- The removable back of a hollow sensor tower on a driverless truck. Technicians take it off rearward, after the console behind it, to reach the cables.
- Datum: the top of the tower's foot plate. The head plate is 602 mm above it.
- The column is 3 mm steel sheet, open at the rear, its side walls 154 mm apart inside.
- Each side wall has three 4.5 mm holes for M4, 9 mm ahead of its rear edge, at heights 97, 297 and 497 mm.
- Inside, antenna nuts come to 40 mm from the rear edges. Behind, a console leaves 18 mm. A spotlight hangs from the head plate, and its lead comes to 29 mm behind the rear edges, so the back comes out foot first.
- No load beyond its own weight and handling. With it fitted, no hand reaches inside.
- 200 a year.

No one can hold a nut inside the closed tower, so the back carries its own. Six M4 clinch nuts sit in 5.4 mm holes in its flanges, and the screws go in from outside through the column.

It is a shallow channel, 153 mm wide over flanges that go between the column's walls. A back of the full 154 mm leaves no room for paint and folding tolerance, and jams. The screws draw the 0.5 mm on each side shut. The flanges are 31 mm deep and lap the walls by 21 mm. That puts the screws 12 mm from the flange's edge and keeps it clear of the antenna nuts. The back face stands 10 mm behind the column, inside the console's 18 mm.

At 600 mm tall it has 1 mm free at each end. It is S235 in the column's own 3 mm, laser-cut and folded twice.

The part in build123d (millimetres):

```python
"""Tower back. Z runs up from the top of the foot plate, and X toward the rear; the column's rear edges lie at X = 928."""

import math
from build123d import *

CLINCH = {3: (4.2, 6.3, 1.5), 4: (5.4, 7.9, 2), 5: (6.4, 8.7, 2)}  # self-clinching nuts: hole, body, height
BULKHEAD_TOP = 1230
TOWER_BACK = 938
TOWER_HALF = 80
TOWER_T = 3
TOWER_PLAY = 0.5  # on each side, for paint and folding tolerance
TOWER_TOP = 1850
TOWER_BASE_T = 10
TOWER_FOOT_T = 8
TOWER_LOW = BULKHEAD_TOP + TOWER_BASE_T + TOWER_FOOT_T
TOWER_SCREW_X = 919
TOWER_SCREW_Z = (1345, 1545, 1745)


def both_halves(corners):
    """Corners at +Y, followed by their mirror image."""
    return corners + [(c[0], -c[1], *c[2:]) for c in corners[::-1]]


def shifted(corners, distance, closed=False):
    """The corners of a line moved to its left; their radii follow."""
    out, count = [], len(corners)
    for k, corner in enumerate(corners):
        here = Vector(corner[:2])
        ways = [(here - Vector(corners[k - 1][:2])).normalized()] if closed or k else []
        ways += [(Vector(corners[(k + 1) % count][:2]) - here).normalized()] if closed or k < count - 1 else []
        a, b = (Vector(-w.Y, w.X) for w in (ways[0], ways[-1]))
        here += (a + b) * distance / (1 + a.dot(b))
        out.append((here.X, here.Y, *(r - math.copysign(1, a.cross(b).Z) * distance for r in corner[2:])))
    return out


def rounded_line(corners, close=False):
    with BuildLine(mode=Mode.PRIVATE) as line:
        FilletPolyline([c[:2] for c in corners], radius=[c[2] if len(c) > 2 else 0 for c in (corners if close else corners[1:-1])], close=close)
    return line.wire()


def strip(corners, thickness):
    """The section of a bent sheet: one face runs through the corners, and the metal lies to its left."""
    face = Face(rounded_line(corners + shifted(corners, thickness)[::-1], close=True))
    add(face if face.normal_at().Z > 0 else -face)


RIGHT = (1, 0, 0)
FAR = (0, 1, 0)


def aim(at, way, x=None):
    """Z along way."""
    return Location(Plane(at, x or (FAR if abs(way[0]) == 1 else RIGHT if way[0] == 0 else FAR), way))


with BuildPart() as p:
    with BuildSketch(Plane.XY.offset(1)):
        strip(both_halves([(TOWER_SCREW_X - 12, TOWER_T + TOWER_PLAY - TOWER_HALF), (TOWER_BACK, TOWER_T + TOWER_PLAY - TOWER_HALF, 3 * TOWER_T)]), TOWER_T)
    extrude(amount=TOWER_TOP - TOWER_LOW - 2)
    with Locations(*[aim((TOWER_SCREW_X, 0, z - TOWER_LOW), FAR) for z in TOWER_SCREW_Z]):
        Hole(CLINCH[4][0] / 2)

result = p.part
```
